Your part clamps the window of an outdoor flood light and can be unscrewed for a battery change. Datum: centre of the housing's rim plane, z forwards, mm.

It rests on the housing at z 0, on a fence round the window, 1.5 to 3.1 outside the glass edge, and on ten bosses at (0, ±75.5), (±74, ±75.5) and (±93, ±37.5). Each boss takes an M3 screw with a 5.6 mm head. The housing's outer rim also ends at z 0. It measures 196 x 161 inside, with 14 corners, and your part must not bear on it. Rain collects in the trough between rim and fence and must get out.

The glass is 174 x 139 with 9 corners. Its rubber seal stands 0.8 outside the edge and reaches 3.5 inside it. The seal must be pressed down to z 4, and pushes back with about 1,300 N, for years, at up to 60 °C. Leave the glass as open as you can. 60,000 a year.

A steady 130 N at each screw in summer heat would make plastic creep, so this is an aluminium A380 die casting, powder-coated.

The section is a Z: a 2.4 mm flange on the housing, a 1.5 mm wall round the seal and a 2.4 mm lip over the glass. The pocket is 4 mm deep. Once the flange bottoms at z 0, the seal is pressed exactly to z 4, whatever the screw torque. The pocket has 0.3 mm of play round the seal and a 0.6 mm bevel that finds it.

The lip covers 5 mm of the glass edge, just past the seal, and leaves a window of 164 x 129 that widens forwards.

Outside it measures 195.2 x 160.2, 0.4 mm inside the rim all round. Four notches in the long edges, 10 x 2.5, drain the trough. Screw holes are 3.7 mm with flat 6.3 mm seats. The walls have draft, and nothing is machined.

The model, in FreeCAD:

```python
"""Front frame. A Z section. Its flange bottoms on the fence and the ten bosses, metal on metal, which sets the squeeze of the seal.

Drawn with z = 0 at the housing's rim and z backwards, into the lamp: the brief's z 4 is -4 here."""

import math

import FreeCAD as App
import Part
from FreeCAD import Vector

LENGTH = 200
WIDTH = 165
CORNER = 16
FLANGE_H = 5
WALL, DRAFT, INNER_ROOT = 2, 3, 0.6
BOSS_X, BOSS_Y, END_BOSS_X, END_BOSS_Y = 74, 75.5, 93, 37.5
LAND_Z = FLANGE_H - WALL
SCREW_HOLE = 3.7
GLASS_L, GLASS_W, GLASS_T, GLASS_CORNER = 174, 139, 3, 9
SEAL_H = 2.6
SEAL_SQUEEZE = 0.6
SEAL_T = 0.8
GLASS_Z = LAND_Z - SEAL_H + SEAL_SQUEEZE - GLASS_T  # outer face
SEAL_PLAY = 0.3
FRAME_T, FRAME_WALL, FRAME_PLAY, FRAME_LAP, FRAME_BEVEL = 2.4, 1.6, 0.4, 5, 0.6
HEAD_ROOM, DRAIN_L, DRAIN_W = 6.3, 10, 2.5
POCKET_Z = GLASS_Z - SEAL_H + SEAL_SQUEEZE
FRONT = FRAME_T - POCKET_Z  # the frame stands this far before the rim
FRAME_SCREWS = ([(x, y) for x in (-BOSS_X, 0, BOSS_X) for y in (-BOSS_Y, BOSS_Y)]
                + [(x, y) for x in (-END_BOSS_X, END_BOSS_X) for y in (-END_BOSS_Y, END_BOSS_Y)])


def spread(height, taper):
    """How far a drafted wall moves outwards over its height."""
    return -abs(height) * math.tan(math.radians(taper))


def outline(centres, radius, z):
    """Equal arcs about the centres, counterclockwise, joined by tangent lines."""
    turn = 360 / len(centres)
    arcs = [
        Part.makeCircle(radius, Vector(x, y, z), Vector(0, 0, 1), 90 + (i - 1) * turn, 90 + i * turn)
        for i, (x, y) in enumerate(centres)
    ]
    edges = []
    for i, arc in enumerate(arcs):
        edges.append(Part.makeLine(arcs[i - 1].Vertexes[-1].Point, arc.Vertexes[0].Point))
        edges.append(arc)
    return Part.Wire(edges)


def drafted(centres, radius, z, height, taper):
    """A solid from z to z + height that narrows by the taper."""
    start = outline(centres, radius, z)
    end = outline(centres, radius + spread(height, taper), z + height)
    return Part.makeLoft([start, end], True, True)


def rounded(length, width, corner, z, height, taper):
    x, y = length / 2 - corner, width / 2 - corner
    return drafted([(x, y), (-x, y), (-x, -y), (x, -y)], corner, z, height, taper)


def slot(length, width, z, height, taper):
    x = (length - width) / 2
    return drafted([(x, 0), (-x, 0)], width / 2, z, height, taper)


def pane(grow, z, height, taper):
    """The outline of the glass, grown all round."""
    return rounded(GLASS_L + 2 * grow, GLASS_W + 2 * grow, GLASS_CORNER + grow, z, height, taper)


def level(shapes, z):
    """Those of the faces or edges that lie flat at z."""
    return [s for s in shapes if all(abs(v.Z - z) < 1e-4 for v in s.Vertexes)]


def inner_edges(face):
    return [e for w in face.Wires if not w.isSame(face.OuterWire) for e in w.Edges]


inset, pocket = WALL + FRAME_PLAY, SEAL_T + SEAL_PLAY

frame = rounded(LENGTH - 2 * inset, WIDTH - 2 * inset, CORNER - inset, 0, -FRAME_T, DRAFT)
notch = slot(DRAIN_L, 2 * DRAIN_W, 0, -FRAME_T, -DRAFT)
notches = [  # notches that drain the flange
    notch.translated(Vector(x, y, 0))
    for x in (-BOSS_X / 2, BOSS_X / 2)
    for y in (-WIDTH / 2 + inset, WIDTH / 2 - inset)
]
frame = frame.cut(notches)

frame = frame.fuse(pane(pocket + FRAME_WALL, -FRAME_T, FRAME_T - FRONT, DRAFT))
underside = level(frame.Faces, -FRAME_T)[0]
frame = frame.makeFillet(INNER_ROOT, inner_edges(underside))
frame = frame.makeFillet(2 * INNER_ROOT, level(frame.Edges, -FRONT))

# pocket for the seal, with a lead-in
seal_room = pane(pocket, POCKET_Z, -POCKET_Z, -DRAFT)
seal_room = seal_room.makeFillet(INNER_ROOT, level(seal_room.Edges, POCKET_Z))
frame = frame.cut(seal_room)
rim = level(frame.Faces, 0)[0]
frame = frame.makeChamfer(FRAME_BEVEL, inner_edges(rim))

# window
frame = frame.cut(pane(-FRAME_LAP, POCKET_Z, -FRAME_T, -5 * DRAFT))

# screw holes, and flat seats for the heads
hole_r = SCREW_HOLE / 2
frame = frame.cut([
    Part.makeCone(hole_r, hole_r + spread(FRAME_T, -DRAFT), FRAME_T, Vector(x, y, -FRAME_T))
    for x, y in FRAME_SCREWS
])
frame = frame.cut([
    Part.makeCylinder(HEAD_ROOM / 2, FRAME_T, Vector(x, y, -2 * FRAME_T))
    for x, y in FRAME_SCREWS
])

result = frame.removeSplitter()
Part.show(result)
```
